A drone's battery slides into its hub from behind, and the hole needs a frame that a door can seal against. Origin at the hub's centre, +y to the rear, z up.

Requirements:
- Pass a pack 124 mm wide and 93 mm high, centred at z = -2.
- Seat a door plate of 163 × 105 mm, corners 11.5 mm, on a face at y = 158. Its foam gasket is squeezed to 1.4 mm.
- Take the door's two M5 screws at x = ±72, z = -2. They reach 8 mm past that face.
- Bond to the inside of the hub's 2 mm skin. Midway between two arm roots its outside radius is 184 mm at z = 52, 207 at 0 and 195 at -40. The roots on either side are 63.5 mm tubes at z = 0, 60° and 120° round from +x, and flare into the skin with 120 mm blends: at x = ±82, z = 0 its outside lies at y = 228. The skin is cut away 164 mm wide beyond a radius of 180 mm.
- Bond under a deck at z = 54.5, with 0.15 mm of glue.
- Clear the rib in each arm root, an upright 2.28 mm sheet on the root's middle plane that starts 145 mm from the hub's axis.
- Hold 52 N from the 5.3 kg pack leaning on the door.
- Keep out rain and spray. 80 a year.

The piece must be flat where the door seals and doubly curved where it meets the skin. Sintering PA12 gives both at 80 a year without a mould. It is built upright, so that the layers run along the hood.

A 6 mm frame carries the sealing face. Its opening is 127 × 96 mm, 1.5 mm clear of the pack all round. From there a hood runs out to the skin and closes the hub round a recess of 164 × 106 mm, which leaves the door plate 0.5 mm per side. The frame's inner edge is chamfered 3 mm all round and so clears the ribs by 0.6 mm; a square corner would cut into them.

The hood's wall is 5.5 mm. Its outside is trimmed to the skin's inner surface less the glue line, and its top is cut flat at z = 54.35 to bond under the deck; 3.35 mm remains there. The frame alone is too thin for the screws, so two 12 mm bosses run 14 mm inward and take M5 inserts.

The part in CadQuery (millimetres):

```python
"""Portal. The door's frame. Its hood is bonded to the hub's skin and the deck, and closes the hub round the recess."""

import math
import cadquery as cq

ROTOR_ANGLES = (240, 180, 120, 60, 0, 300)  # rotors 1 to 6; the odd ones turn anticlockwise
ARMS = len(ROTOR_ANGLES)
BOND = 0.15  # glue line
HUB = [(0, 102, 0), (70, 97, -8), (135, 82, -21), (184, 52, -45), (207, 0, -90), (195, -40, -122), (163, -76, -139), (90, -114, -163), (0, -126, -180)]  # radius, height, heading
HUB_R = max(row[0] for row in HUB)
WALL = 2  # the mean, from 3 mm sheet; the arm roots draw to 1.7 and are faired with filler
ROOT_BLEND = 120
STUB_START, STUB_END = 100, 335
DECK_Z = 54.5
ARM_D = 63.5
M5_INSERT = (6, 8)
INSERT_ROOM = 3
PACK = (124, 230, 93)
PACK_EDGE = 6
PACK_Z = -2
PORTAL_Y = 158
PORTAL_T = 6
PORTAL_WALL = 5.5
PORTAL_PLAY = 1.5
RECESS, RECESS_CORNER = (164, 106), 12
DOOR_SCREW_X = 72


def meridian(rows, wall=0):
    """The points and headings of a smooth line through rows of radius, height and heading, lying wall inside them."""
    ways = [(math.cos(math.radians(heading)), math.sin(math.radians(heading))) for _, _, heading in rows]
    points = [(r + wall * dz, z - wall * dr) for (r, z, _), (dr, dz) in zip(rows, ways)]
    return points, ways


def across(y, z=0):
    """An upright workplane that faces forward, with its origin on the hub's middle plane."""
    return cq.Workplane("XZ", origin=(0, y, z))


def hub_skin(wall, end=STUB_END):
    """The dome with its six blended arm roots, as a solid."""
    points, ways = meridian(HUB, wall)
    dome = (
        cq.Workplane("XZ")
        .spline(points, tangents=ways)
        .close()
        .revolve(360, (0, 0, 0), (0, 1, 0))
        .rotate((0, 0, 0), (0, 0, 1), 180 / ARMS)
    )
    arm = (
        cq.Workplane(cq.Plane(origin=(0, 0, 0), xDir=(0, 0, -1), normal=(1, 0, 0)))
        .circle(ARM_D / 2 - wall)
        .extrude(end - STUB_START)
        .val()
    )
    arms = cq.Workplane("XY").polarArray(STUB_START, 0, 360, ARMS).eachpoint(lambda loc: arm.moved(loc))
    # the arm roots are the only edges centred near the dome's rim
    return (
        dome.union(arms)
        .edges()
        .filter(lambda e: abs(math.hypot(e.Center().x, e.Center().y) - HUB_R) < 35)
        .fillet(ROOT_BLEND + wall)
    )


DOOR_SCREWS = [(side * DOOR_SCREW_X, 0) for side in (-1, 1)]


def rounded(width, height, radius):
    return cq.Sketch().rect(width, height).vertices().fillet(radius).reset()


def pack_section(play=0):
    return rounded(PACK[0] + 2 * play, PACK[2] + 2 * play, PACK_EDGE + play)


def recess_section(play=0):
    return rounded(RECESS[0] + 2 * play, RECESS[1] + 2 * play, RECESS_CORNER + play)


outside, recess, opening = recess_section(PORTAL_WALL), recess_section(), pack_section(PORTAL_PLAY)
bosses = across(PORTAL_Y, PACK_Z).pushPoints(DOOR_SCREWS).circle(M5_INSERT[0]).extrude(M5_INSERT[1] + 2 * INSERT_ROOM)
holes = across(PORTAL_Y, PACK_Z).pushPoints(DOOR_SCREWS).circle(M5_INSERT[0] / 2).extrude(M5_INSERT[1] + INSERT_ROOM)
above_deck = cq.Workplane("XY", origin=(0, 0, DECK_Z - BOND)).rect(3 * HUB_R, 3 * HUB_R).extrude(HUB_R)

portal = (
    across(PORTAL_Y - PORTAL_T, PACK_Z)
    .placeSketch(outside)
    .extrude(-HUB_R)
    .faces("<Y")
    .edges()
    .chamfer(PORTAL_T / 2)
    .intersect(hub_skin(WALL + BOND))
    .cut(above_deck)
    .union(bosses)
    .cut(holes)
    .cut(across(PORTAL_Y, PACK_Z).placeSketch(recess).extrude(-HUB_R))
    .cut(across(PORTAL_Y, PACK_Z).placeSketch(opening).extrude(PORTAL_T))
)

result = portal
```
